A free-standing lifting column needs a foot that joins its tube to a thick steel deck. Heights count from the deck's top, angles from the x axis.

- Deck: flat, with eight M12 tapped holes on a 230 mm circle, the first at 22.5°. Two 10 mm dowels stand 14 mm proud on the same circle, at 0° and 180°.
- Tube: 152.4 mm outside, 6.35 mm wall, up to 1% large. Its end stands 15 mm above the deck, and it stays joined for life.
- Load: a bending moment of 2.5 kN m from any side, as the jib swings round.
- The column must come off the deck for transport.
- Painted, indoors, dusty. 80 a year.

The moment may come from any side, so the foot is a plain ring, cut from S235 plate, turned on both sides and drilled.

The tube stands in a socket 154.4 mm wide and 10 mm deep, which still accepts a tube 1% large. Its floor is 15 mm above the deck. The hub round it is 172 mm wide, leaving a flat land of nearly 8 mm beside the socket's chamfer for the weld.

The highest screw pull is 2 × 2,500 / (8 × 0.115) = 5.4 kN. The rim is 16 mm thick: over the 20 mm from screw circle to the hub's cone this bends it with about 34 MPa. It also covers the 14 mm dowels. Between rim and hub a 45° cone carries the load up, and its foot at 190 mm diameter stays 11 mm clear of the screw heads.

The dowel holes are 10.4 mm, so the welded column drops on easily. The 280 mm outside leaves 18 mm of metal beyond each screw hole.

The part in CadQuery (millimetres):

```python
"""Foot flange."""

import cadquery as cq

CLEARANCE = {4: 4.5, 5: 5.5, 6: 6.6, 8: 9, 10: 11, 12: 13.5}  # ISO 273
SOCKET_D, SOCKET_DEPTH, COLUMN_WAY = 154.4, 10, 140  # takes EN 10219 tube that is 1% large; the welding jig centres and squares the flanges
BASE_D, BASE_RIM, BASE_HUB_D, BASE_H, BASE_PCD = 280, 16, 172, 25, 230
BOLTS, BOLT_OFFSET = 8, 22.5
DOWEL_D = 10

seat = BASE_H - SOCKET_DEPTH
flare = [(BASE_HUB_D / 2 + BASE_H - BASE_RIM, BASE_RIM), (BASE_HUB_D / 2, BASE_H)]
flange = (
    cq.Workplane("XZ")
    .polyline([
        (BASE_D / 2, 0),
        (BASE_D / 2, BASE_RIM),
        *flare,
        (SOCKET_D / 2, BASE_H),
        (SOCKET_D / 2, seat),
        (COLUMN_WAY / 2, seat),
        (COLUMN_WAY / 2, 0),
    ])
    .close()
    .revolve(360, (0, 0, 0), (0, 1, 0))
)
flange = flange.edges("%CIRCLE").edges(cq.selectors.RadiusNthSelector(-1)).edges(">Z").chamfer(2)
flange = flange.faces("<Z").edges("%CIRCLE").chamfer(1)
flange = flange.faces(">Z").edges("%CIRCLE").edges(cq.selectors.RadiusNthSelector(0)).chamfer(1)

flange = (
    flange.copyWorkplane(cq.Workplane("XY", origin=(0, 0, BASE_RIM)))
    .polarArray(BASE_PCD / 2, BOLT_OFFSET, 360, BOLTS)
    .hole(CLEARANCE[12])
)
flange = (
    flange.copyWorkplane(cq.Workplane("XY", origin=(0, 0, BASE_RIM)))
    .polarArray(BASE_PCD / 2, 0, 360, 2)
    .hole(DOWEL_D + 0.4)
)

result = flange
```
